A servo motor needs a rear closure that also centres its encoder on the shaft axis. Take z = 0 at the cover's inner joint plane, outward positive.

- Motor side: octagonal rim, 173 mm across flats, on 1 mm stops, with a 1.5 mm closed-cell rubber gasket squeezed down to them; 58 mm centring bore starting at z = -1.5, 6.5 mm deep; four M5 screws on a 172 mm circle from 67.5°
- Encoder side: flat seat at z = 8.5 for a flange within a 104 mm circle; 50 mm pilot, 7 mm long; four M4 screws at (24, 40) and its quarter-turn copies, entering 5 mm
- A 56 × 2 mm O-ring seals on the seat, inside those four screws
- A 14 × 7 × 4.6 mm cable socket lies inside the cover at 180°, 38 to 52 mm from the axis; two 1 mm leads reach it from the pilot bore
- Carries under 0.5 kg; coolant spray, IP65
- Quantity: 20,000 a year

Two centring diameters, back to back, decide this part. I die-cast it in A380 and turn both: a 57.97 mm spigot, 5 mm long, for the motor and a 50 mm bore for the encoder. The casting has 0.6 mm of stock on their end faces.

The roof is 3.5 mm thick, with ribs running out from the hub. A raised pad, 107 mm across its face, gives the encoder and its O-ring one machined face.

The M4 screws stand outside the O-ring, so a through hole would leak. Each sits in its own boss, drilled 7.2 mm deep with a flat-bottomed drill, and 1.3 mm of metal remains below; a common 118° point would leave only 0.3 mm.

The M5 heads sink to z = 3 and finish level with the roof. A 6 mm notch through the spigot lets the two leads out to their socket, which has a bed 0.6 mm deep. The wall over that bed is still 3.4 mm.

The model, in build123d:

```python
"""Rear cover."""

import math
from functools import cache
from build123d import *

FLANGE = 174
BODY = 173  # across flats at the rim; the draft narrows it outward
BODY_CORNER_R = 2
FINE_STOCK = 0.6
ROOT_R = 1.5  # the notch's inside corners
DRAFT = 1.5  # degrees
LEAD_IN = 0.5  # on bores and spigots
WALL = 5
RIB_T = 4
POST_W = 15  # a post in each corner; four of them take the M5 screws
POST_INNER_D = 156
CORNER_PCD = 172
TIE_ANGLE = 22.5
COVER_ANGLE = 67.5
PIGTAIL_ANGLE = 180  # the encoder's two leads run out along this radius
COVER_NOTCH_W, COVER_NOTCH_Z = 6, 2  # through the cover's spigot
INLINE_R, INLINE_RECESS, INLINE_PLAY = 52, 0.6, 0.4  # the mouth of the in-line socket, and its bed in the cover
INLINE_W = 7
INLINE_L = 14
COVER_H = 8.5
COVER_PAD_D, COVER_PAD_H = 108, 0.5  # the encoder's seat
COVER_WALL = 3.5
COVER_CEILING = COVER_H - COVER_PAD_H - COVER_WALL
COVER_EDGE_R = 2
COVER_REGISTER_D, COVER_SPIGOT_L = 58, 5
COVER_HOLE = 5.5
COVER_SEAT_D, COVER_SEAT_Z = 10, 3
ENCODER_PILOT_D = 50
MOUNT_SCREW_AT = (24, 40)  # and three more, a quarter turn apart
ENCODER_SCREW = 4
ENCODER_THREAD, ENCODER_DRILLED = 6.1, 7.2  # blind in the cover, as they lie outside the O-ring
TAP_DRILL = {2.5: 2.05, 3: 2.5, 4: 3.3, 5: 4.2, 6: 5, 8: 6.8}


def tan(degrees):
    return math.tan(math.radians(degrees))


def polar(radius, degrees):
    return radius * math.cos(math.radians(degrees)), radius * math.sin(math.radians(degrees))


def circle_of(pcd, count, start=0):
    """The points of a hole circle."""
    return [polar(pcd / 2, start + 360 * k / count) for k in range(count)]


def pinwheel(point):
    """A point and its three copies, a quarter turn apart."""
    x, y = point
    return [(x, y), (-y, x), (-x, -y), (y, -x)]


def on_face(points, z, outward=1):
    """Places for holes in a face across the axis."""
    return [Plane((x, y, z), z_dir=(0, 0, outward)).location for x, y in points]


def octagon(flats, radius=BODY_CORNER_R):
    with BuildSketch() as outline:
        RegularPolygon(flats / 2, 8, major_radius=False, rotation=22.5)
        fillet(outline.vertices(), radius)
    return outline.sketch


def half_section(points):
    """A closed outline of (radius, z), to revolve about the axis."""
    with BuildSketch(Plane.XZ) as section:
        with BuildLine():
            Polyline(*points, close=True)
        make_face()
    return section.sketch


def beyond(contour, z):
    """What a lathe takes away between a contour and the plane at z."""
    return half_section([*contour, (contour[-1][0], z), (contour[0][0], z)])


def within(contour):
    """What lies between a contour and the axis."""
    return half_section([(0, contour[0][1]), *contour, (0, contour[-1][1])])


COVER_POINTS = circle_of(CORNER_PCD, 4, COVER_ANGLE)
OVERSIZE = 0.75 * FLANGE  # a radius that clears every casting
COVER_SPIGOT_R = COVER_REGISTER_D / 2 - 0.015
COVER_SPIGOT_CONTOUR = [(ENCODER_PILOT_D / 2 - 2, -COVER_SPIGOT_L), (COVER_SPIGOT_R - LEAD_IN, -COVER_SPIGOT_L), (COVER_SPIGOT_R, LEAD_IN - COVER_SPIGOT_L), (COVER_SPIGOT_R, 0), (BODY * 0.55, 0)]
COVER_BORE = [(ENCODER_PILOT_D / 2 + LEAD_IN, COVER_H), (ENCODER_PILOT_D / 2, COVER_H - LEAD_IN), (ENCODER_PILOT_D / 2, -COVER_SPIGOT_L - 1)]


def room_outline():
    """The inside of the cover: an even wall, with a post in each corner."""
    with BuildSketch() as room:
        RegularPolygon(BODY / 2 - WALL, 8, major_radius=False, rotation=22.5)
        with PolarLocations(CORNER_PCD / 2, 8, TIE_ANGLE):
            Rectangle(2 * POST_W, POST_W, mode=Mode.SUBTRACT)
        Circle(POST_INNER_D / 2)
        fillet(room.vertices(), 2.4)
    return room.sketch


def cone(d, z_from, z_to, degrees=DRAFT):
    """The half section of a cored hole or a boss that is d across where it starts, and narrows."""
    return within([(d / 2, z_from), (d / 2 - abs(z_to - z_from) * tan(degrees), z_to)])


def pins(points, d, z_from, z_to, degrees=DRAFT):
    """Drafted bosses, or the cores of holes."""
    with BuildPart() as one:
        revolve(cone(d, z_from, z_to, degrees))
    return [Pos(*point) * one.part for point in points]


def ribs(angles, r_from, r_to, z_from, z_to, thickness=RIB_T, degrees=DRAFT):
    with BuildPart() as web:
        with BuildSketch(Plane.XY.offset(z_from)):
            with Locations(*[Rot(0, 0, angle) * Pos((r_from + r_to) / 2, 0) for angle in angles]):
                Rectangle(r_to - r_from, thickness)
        extrude(amount=z_to - z_from, taper=degrees)
    return web.part


def rooted(features, z, way, radius=ROOT_R):
    """Hubs and ribs on a piece of the floor at z from which they rise (way +1) or hang (-1), with fillets at their roots."""
    with BuildPart() as floor:
        add(features)
        with BuildSketch(Plane.XY.offset(z)):
            Circle(OVERSIZE)
        extrude(amount=-way)
        roots = floor.edges().filter_by_position(Axis.Z, z - 0.01, z + 0.01).filter_by(Plane.XY)
        fillet([edge for edge in roots if (edge @ 0).length < OVERSIZE - 1], radius)
    return floor.part


def cored_room(z_from, z_to, degrees, radius=ROOT_R):
    mouth = Plane((0, 0, z_from), x_dir=(1, 0, 0), z_dir=(0, 0, z_to - z_from))
    with BuildPart() as room:
        with BuildSketch(mouth):
            add(room_outline())
        extrude(amount=abs(z_to - z_from))
        draft(room.faces().sort_by(Axis.Z)[1:-1], mouth, degrees)
        fillet(room.faces().sort_by(Axis(mouth.origin, mouth.z_dir))[-1].edges(), radius)
    return room.part


def cover_notch():
    """The way of the encoder's two leads through the cover's spigot."""
    with BuildPart() as notch:
        add(ribs([PIGTAIL_ANGLE], ENCODER_PILOT_D / 2 - RIB_T, COVER_REGISTER_D / 2 + RIB_T, -COVER_SPIGOT_L - FINE_STOCK, COVER_NOTCH_Z, COVER_NOTCH_W, 5))
        fillet(notch.faces().sort_by(Axis.Z)[-1].edges(), ROOT_R)
    return notch.part


@cache
def cover_casting():
    """As it leaves the die, which parts at the rim."""
    top, ceiling, spigot_end = COVER_H - COVER_PAD_H, COVER_CEILING, -COVER_SPIGOT_L - FINE_STOCK
    screw_angle = math.degrees(math.atan2(*MOUNT_SCREW_AT[::-1]))
    with BuildPart() as inside:  # hub, ribs and the bosses of the encoder's screws
        revolve(cone(COVER_REGISTER_D + 3 * FINE_STOCK, ceiling, spigot_end, 2))
        add(ribs([angle + 90 * k for angle in (TIE_ANGLE, screw_angle) for k in range(4)], ENCODER_PILOT_D / 2, CORNER_PCD / 2 + WALL, ceiling, 0.5, 3))
        add(pins(pinwheel(MOUNT_SCREW_AT), 2.2 * ENCODER_SCREW, ceiling, -FINE_STOCK, 3))
    with BuildPart() as room:
        add(cored_room(-FINE_STOCK, ceiling, 3, 0.8))
        add(rooted(inside.part, ceiling, -1, 0.8), mode=Mode.SUBTRACT)
    with BuildPart() as casting:
        with BuildSketch(Plane.XY.offset(-FINE_STOCK)):
            add(octagon(BODY, BODY_CORNER_R + 0.5))
        extrude(amount=top + FINE_STOCK, taper=2)
        fillet(casting.faces().sort_by(Axis.Z)[-1].edges(), COVER_EDGE_R)
        revolve(cone(COVER_PAD_D, top, COVER_H + FINE_STOCK, 30))
        add(room.part, mode=Mode.SUBTRACT)
        revolve(cone(COVER_REGISTER_D + 3 * FINE_STOCK, ceiling, spigot_end, 2))
        revolve(cone(ENCODER_PILOT_D - FINE_STOCK, COVER_H + FINE_STOCK, spigot_end), mode=Mode.SUBTRACT)
        add(pins(COVER_POINTS, COVER_SEAT_D + 0.5, top, COVER_SEAT_Z, 3), mode=Mode.SUBTRACT)
        # The notch for the encoder's leads, and the bed of their socket
        add(cover_notch(), mode=Mode.SUBTRACT)
        with BuildSketch(Plane.XY.offset(ceiling)):
            with PolarLocations(INLINE_R - INLINE_L / 2, 1, PIGTAIL_ANGLE):
                RectangleRounded(INLINE_L + 2 * INLINE_PLAY, INLINE_W + 2 * INLINE_PLAY, 0.8)
        extrude(amount=INLINE_RECESS, taper=10, mode=Mode.SUBTRACT)
    return casting.part


with BuildPart() as cover:
    add(cover_casting())
    revolve(beyond(COVER_SPIGOT_CONTOUR, -10), mode=Mode.SUBTRACT)
    split(bisect_by=Plane.XY.offset(COVER_H), keep=Keep.BOTTOM)
    revolve(within(COVER_BORE), mode=Mode.SUBTRACT)
    with Locations(*on_face(COVER_POINTS, COVER_H)):
        Hole(COVER_HOLE / 2, COVER_H)
    with Locations(*on_face(pinwheel(MOUNT_SCREW_AT), COVER_H)):
        Hole(ENCODER_SCREW / 2, ENCODER_THREAD)
        Hole(TAP_DRILL[ENCODER_SCREW] / 2, ENCODER_DRILLED)

result = cover.part
```
